A battery must sit centred in its cast housing on a robot that climbs stairs. Design the piece that fills the gap round it.

The housing's room is 345.1 x 164.1 mm at the mouth, with 6 mm corners, and each wall leans inward by 1.2°. The battery is 326 x 146 mm with 8 mm corners, weighs 10.5 kg, and lies from 5 to 117 mm behind the mouth. A recess for its plug takes up one corner as far as 47 mm from the mouth.

A 4 mm hose must pass to the far end at one corner, and nitrogen must flow back past the others. The piece stays dry. We build 60 housings a year, with one such piece in each.

The gap is about 8 mm all round, so a closed ring of foam fills it and damps jolts. It is laser cut from 20 mm sheet, which needs no tool.

It lies from 50 to 70 mm behind the mouth, just past the plug's recess, so it touches the battery on all four sides. The housing narrows, so the outline of 342.2 x 161.2 mm follows the room at the ring's deeper face. The inside is the battery's own outline.

Standing upright, the battery rests on a strip of 326 x 20 mm: 103 N / 6,520 mm² = 16 kPa, which foam can bear. Four notches, 5 mm wide and open to the outer edge, sit near the corners. One takes the hose, and three let the gas back.

The part in build123d (millimetres):

```python
"""Battery collar. Foam that centres the battery in its pod. Its face toward the pod's mouth is at z = 0, 50 mm behind the mouth; z runs deeper into the pod."""

import math
from build123d import *

hull_x = 220
pod_x, pod_y, pod_z0, pod_z1, pod_wall = 350, 174, 120, 287, 4
pod_flange_t = 8


def corners(x, y, about=(0, 0)):
    return [(about[0] + a * x, about[1] + b * y) for a, b in ((1, 1), (-1, 1), (-1, -1), (1, -1))]


pod_depth = pod_x - hull_x
pod_h = pod_z1 - pod_z0
pod_draft = 1.2
pod_lean = (pod_depth - pod_flange_t) * math.tan(math.radians(pod_draft))
pod_mouth = (2 * (pod_y + pod_lean - pod_wall), pod_h + 2 * (pod_lean - pod_wall), 6)
battery_size = (326, 146, 112)
collar_z, collar_t = 50, 20
collar_ways = corners(165, 75)  # notches: one for the purge hose, three for the gas on its way back

lean = (collar_z + collar_t) * math.tan(math.radians(pod_draft))
with BuildPart() as collar:
    with BuildSketch():
        RectangleRounded(pod_mouth[0] - 2 * lean, pod_mouth[1] - 2 * lean, pod_mouth[2])
        RectangleRounded(*battery_size[:2], 8, mode=Mode.SUBTRACT)
        for x, y in collar_ways:
            SlotCenterPoint((x, y + math.copysign(8, y)), (x, y), 5, mode=Mode.SUBTRACT)
    extrude(amount=collar_t)

result = collar.part
```
